This hub joins a gearmotor's shaft to a track wheel, and also drives a chain to the next axle. Distances run outboard from the shaft's shoulder.

- Shaft: 33 mm shoulder at 0, then 25 mm diameter for 68.5 mm, then an M16 thread. Its 8 × 7 × 40 mm key stands 3 mm proud. The washer is 30 mm across, the nut 24 mm over flats.
- Wheel: inner face at 70.5 mm, centre hole 60 mm, four M8 bolts on an 86 mm circle.
- Sprocket: 7.2 mm thick, outboard face at −19.9 mm, bore 56 mm; four M6 screws and two 6 mm dowels on a 67 mm circle.
- The chain's plates come in to 81.5 mm diameter and reach −15 mm.
- A guard with a 106 mm opening passes over the hub.
- Torque: 90 N m, 160 N m at peak. Wheel load: 1 kN.
- Sixty a year, wet and muddy.

Everything here is round and shares one axis, so the hub is turned from 6061 bar, and its keyway is broached.

The key sets the limit for aluminium. At 160 N m it presses with 160 / 0.0125 = 12.8 kN on 3 × 32 mm of flank: 133 MPa, about half the yield stress.

The inboard end is 78 mm across. That holds the 67 mm circle of screws and dowels, and passes under the chain's plates with 1.7 mm to spare. A pilot of 55.94 mm centres the sprocket, and the reamed dowel holes take its torque. Inside, a 50 mm bore clears the shaft's shoulder.

Outboard, a 104 mm flange, 12 mm thick, takes the M8 threads and still slips through the guard. A 59.9 mm spigot centres the wheel. The washer and the nut's foot lie in a 44 mm recess. Between the ends the hub narrows to 48 mm, which leaves 8 mm over the keyway.

The part in CadQuery (millimetres):

```python
"""Drive hub."""

import math
import cadquery as cq

HALF = 12.7
PITCH = {3: 0.5, 4: 0.7, 5: 0.8, 6: 1, 8: 1.25, 16: 2}
LEAD_IN = 0.5
RUN = 0.06  # play of a running fit, taken off the shaft
AXLE_D = 25
TRACK_Y = 272
RIM_DISC = 4
RIM_PILOT = 60
RIM_PCD = 86
HUB_Y, HUB_L, HUB_D, HUB_FLANGE_D, HUB_FLANGE_T = 199.5, 79, 78, 104, 12
DRIVE_WAIST_D = 48
HUB_COLLAR = 24
DRIVE_BORE_L = 69
NUT_ROOM = 44
HUB_FACE = TRACK_Y - RIM_DISC / 2 - HUB_Y
KEY_W = 8
KEY_H = 7
KEY_SEAT = 4
SPROCKET_T = 7.2
SPROCKET_BORE = 56
SPROCKET_PCD = 67
SPROCKET_DOWEL, SPROCKET_DOWEL_SEAT = 6, 13  # a pilot centres the sprocket, and two dowels carry its torque: 85 MPa of shear at 160 N m
CHAIN_STEP = SPROCKET_T + HALF  # from the shaft's shoulder inboard to the sprocket's outboard face
SIDE_PLAY = 0.2


def circle_of(diameter, count=4, start=45):
    """Points evenly spaced on a circle."""
    return [(diameter / 2 * math.cos(a), diameter / 2 * math.sin(a)) for a in (math.radians(start + 360 * k / count) for k in range(count))]


def pins(diameter, length, z, points):
    """Upright cylinders that stand on the points at height z."""
    return cq.Workplane("XY", origin=(0, 0, z)).pushPoints(points).circle(diameter / 2).extrude(length)


def turn(*profile):
    """Revolves corners (diameter, z) about Z; a third number chamfers that corner."""
    corners = []
    for before, (d, z, *edge), after in zip(profile[-1:] + profile[:-1], profile, profile[1:] + profile[:1]):
        here = cq.Vector(d / 2, z)
        corners += [here + (cq.Vector(p[0] / 2, p[1]) - here).normalized() * edge[0] for p in (before, after)] if edge else [here]
    return cq.Workplane("XZ").polyline([(c.x, c.y) for c in corners]).close().revolve(360, (0, 0), (0, 1))


SPROCKET_SCREWS, SPROCKET_DOWELS = circle_of(SPROCKET_PCD, start=0), circle_of(SPROCKET_PCD, 2)
PILOT_END = SIDE_PLAY - CHAIN_STEP - SPROCKET_T

# Carries the rim on its flange, and the sprocket on a pilot, against the shoulder at z = -CHAIN_STEP
body = turn(
    (SPROCKET_BORE - RUN, PILOT_END, LEAD_IN),
    (SPROCKET_BORE - RUN, -CHAIN_STEP),
    (HUB_D, -CHAIN_STEP, 0.5),
    (HUB_D, HUB_COLLAR),
    (DRIVE_WAIST_D, HUB_COLLAR),
    (DRIVE_WAIST_D, HUB_FACE - HUB_FLANGE_T),
    (HUB_FLANGE_D, HUB_FACE - HUB_FLANGE_T, 0.5),
    (HUB_FLANGE_D, HUB_FACE, 0.5),
    (RIM_PILOT - 0.1, HUB_FACE),
    (RIM_PILOT - 0.1, HUB_L, 0.5),
    (NUT_ROOM, HUB_L, LEAD_IN),
    (NUT_ROOM, DRIVE_BORE_L),
    (AXLE_D, DRIVE_BORE_L, LEAD_IN),
    (AXLE_D, 0, LEAD_IN),
    (SPROCKET_BORE - 6, 0),
    (SPROCKET_BORE - 6, PILOT_END, LEAD_IN),
)

# Rim bolts
body = body.cut(pins(8, HUB_FLANGE_T, HUB_FACE - HUB_FLANGE_T, circle_of(RIM_PCD)))

# Blind threads, with the tap drill's hole three pitches deeper
body = body.cut(pins(6, 17, -CHAIN_STEP, SPROCKET_SCREWS))
body = body.cut(pins(6 - PITCH[6], 17 + 3 * PITCH[6], -CHAIN_STEP, SPROCKET_SCREWS))

# Sprocket dowels
body = body.cut(pins(SPROCKET_DOWEL, SPROCKET_DOWEL_SEAT + 2, -CHAIN_STEP, SPROCKET_DOWELS))

# Keyway
keyway = cq.Workplane("XY").box(AXLE_D / 2 + KEY_H - KEY_SEAT + 0.3, KEY_W, DRIVE_BORE_L, centered=(False, True, False))
result = body.cut(keyway)
```
